- Passes gate pulses of 200 mA from a push-on plug to a lead inside a power module.
- Datum: the socket floor, where the tab comes out of its plastic support.
- Outwards: a blade for standard 2.8 x 0.8 mm receptacles, 7.5 mm free, with a detent for the plug.
- The support is moulded round it and is 2.8 mm thick here.
- Inwards: a stranded AWG24 lead is soldered to its end.
- Plugging and unplugging must not shift it in the plastic.
- A second tab lies parallel, flat above flat, at 5 mm pitch.
- 80,000 a year.

One flat blank does everything, so the tab is stamped from 0.8 mm brass in a progressive die, with no bend. C260 is springy enough for a plug contact, and tin plating suits both plug and solder.

The blade is 2.8 mm wide and 7.5 mm long beyond the support. A 1.2 mm hole, 1.4 mm from its tip, is the plug's detent. An equal hole at the other end takes the lead's strands for soldering. That end stands 3.7 mm out of the support's back, enough for the iron.

In between, a shoulder 4.6 mm wide and 1.2 mm long sticks out 0.9 mm on each side. It lies from 0.8 to 2 mm behind the socket floor, so 0.8 mm of plastic lies both before and behind it and blocks push and pull. The end corners are chamfered by 0.4 mm to lead into the receptacle.

The model, in OpenSCAD:

```openscad
// Signal tab. x = 0 is the shoulder's inner face, 2 mm behind the socket floor; +x points out to the plug.

$fn = 96;

TAB_W = 2.8;
TAB_T = 0.8;
TAB_L = 7.5;
TAB_TAIL = 4.5;
SHOULDER_W = 4.6;
SHOULDER_L = 1.2;
TAB_ROOT = 2;
TAB_EYE = 1.2;
TAB_HOLES = [TAB_W / 2 - TAB_TAIL, TAB_ROOT + TAB_L - TAB_W / 2];  // solder eye, and detent for the plug

// Rectangle from x = 0, centred on y, with its corners cut by c
module chamfered_rectangle(length, width, c) {
    hull() {
        translate([0, c - width / 2])
            square([length, width - 2 * c]);
        translate([c, -width / 2])
            square([length - 2 * c, width]);
    }
}

module outline() {
    difference() {
        union() {
            translate([-TAB_TAIL, 0])
                chamfered_rectangle(TAB_TAIL + TAB_ROOT + TAB_L, TAB_W, TAB_T / 2);
            translate([0, -SHOULDER_W / 2])
                square([SHOULDER_L, SHOULDER_W]);
        }
        for (x = TAB_HOLES)
            translate([x, 0])
                circle(d = TAB_EYE);
    }
}

linear_extrude(height = TAB_T)
    outline();
```
